A curved shutter slides round a robot's vertical axis and needs a toothed segment at its foot.

Datum: that axis, and the pinion's lower face as height 0.

- Shutter: aluminium, 2 mm thick, inner radius 233 mm, spanning ±26°. It has 3.4 mm holes at -20°, 0 and 20°, height 4 mm, with the screw heads outside.
- Pinion: steel, module 2, 18 teeth, 20° pressure angle, 8 mm wide, its axis at radius 198 mm. It meshes from -24° to 24° of the segment.
- The pinion's clutch slips at 0.35 N m.
- Speed: 12° a second, a few strokes an hour, without grease.
- A guide lies 1 mm below height 0. A reflector stands 11.5 mm above height 0.
- The shutter is rolled, so its radius varies slightly.
- 900 a year.

The pinion sits inside the shutter, so the teeth point inward: 2 × 198 / 2 + 18 = 216 teeth on a full circle, with a pitch radius of 216 mm.

The tooth force is only 0.35 / 0.018 = 19 N. That lets the part be acetal, which runs dry on steel, and be laser-cut from 8 mm sheet with its teeth. The thickness matches the pinion and leaves 3.5 mm under the reflector.

Mesh covers ±24°. The teeth go on to about ±27°, so neighbouring teeth are there at both ends of travel, and the segment ends at ±29°. The tooth spaces are cut 0.19 mm wider than nominal at the pitch circle (the program adds 0.3 mm, but its straight flanks take back 0.11 mm) and the tips are shortened to 0.9 module, since a rolled shutter isn't perfectly round.

The outer edge has the shutter's 233 mm radius and holds its foot to shape. Three M3 threads run 9 mm into that edge. Behind the teeth there are 14.5 mm of material, so the drilled holes end 4 mm short of the tooth roots.

The model, in CadQuery:

```python
"""Sector. Internal teeth, screwed inside the foot of the shutter, which the program calls flap.
z = 0 lies 315 below the pinion's lower face, and the segment's 0 degrees points to -y."""

import math
import cadquery as cq

FLAP_R = 233
FLAP_T = 2
FLAP_TRAVEL = 48
MODULE = 2
SECTOR_TEETH = 216
GEAR_Z = 315
GEAR_T = 8
SECTOR_HALF, SECTOR_SCREWS = 29, (-20, 0, 20)
PITCH = {3: 0.5, 4: 0.7, 5: 0.8, 6: 1, 8: 1.25}


def sin(a):
    return math.sin(math.radians(a))


def cos(a):
    return math.cos(math.radians(a))


def polar(r, bearing):
    return r * sin(bearing), -r * cos(bearing)


def outward(r, z=0, bearing=0):
    """A plane on an upright face: its normal points away from the vertical axis."""
    return cq.Plane(
        origin=(*polar(r, bearing), z),
        xDir=(cos(bearing), sin(bearing), 0),
        normal=(*polar(1, bearing), 0),
    )


def arc_band(r0, r1, half, z, height):
    """Part of a ring, half degrees to each side of -y."""
    return (
        cq.Workplane("XY", origin=(0, 0, z))
        .moveTo(*polar(r0, -half))
        .threePointArc(polar(r0, 0), polar(r0, half))
        .lineTo(*polar(r1, half))
        .threePointArc(polar(r1, 0), polar(r1, -half))
        .close()
        .extrude(height)
    )


def drill(body, places, d, depth):
    for place in places:
        body = body.cut(cq.Workplane(place).circle(d / 2).extrude(-depth))
    return body


def tap(body, places, d, depth):
    """A blind thread, with the tap drill's hole three pitches deeper."""
    body = drill(body, places, d - PITCH[d], depth + 3 * PITCH[d])
    return drill(body, places, d, depth)


SECTOR_HOLES = [outward(FLAP_R + FLAP_T, GEAR_Z + GEAR_T / 2, bearing=a) for a in SECTOR_SCREWS]


def flank(teeth, r, thickness):
    """Half the angle that a 20 degree involute tooth covers at radius r."""
    base = MODULE * teeth / 2 * cos(20)
    involute = lambda a: math.tan(a) - a
    return math.degrees(thickness / (MODULE * teeth) + involute(math.radians(20)) - involute(math.acos(min(base / r, 1))))


pitch_r, step = MODULE * SECTOR_TEETH / 2, 360 / SECTOR_TEETH
tip, root = pitch_r - 0.9 * MODULE, pitch_r + 1.25 * MODULE
half = lambda r: flank(SECTOR_TEETH, r, math.pi * MODULE / 2 + 0.3)
gap = (
    cq.Workplane("XY", origin=(0, 0, GEAR_Z))
    .polyline([
        polar(tip - 1, -half(tip - 1)),
        polar(root, -half(root)),
        polar(root, half(root)),
        polar(tip - 1, half(tip - 1)),
    ])
    .close()
    .extrude(GEAR_T)
)

sector = arc_band(tip, FLAP_R, SECTOR_HALF, GEAR_Z, GEAR_T)
for k in range(-2, 32):
    sector = sector.cut(gap.rotate((0, 0, 0), (0, 0, 1), k * step - FLAP_TRAVEL / 2))
sector = tap(sector, SECTOR_HOLES, 3, FLAP_T + 9)

result = sector
```
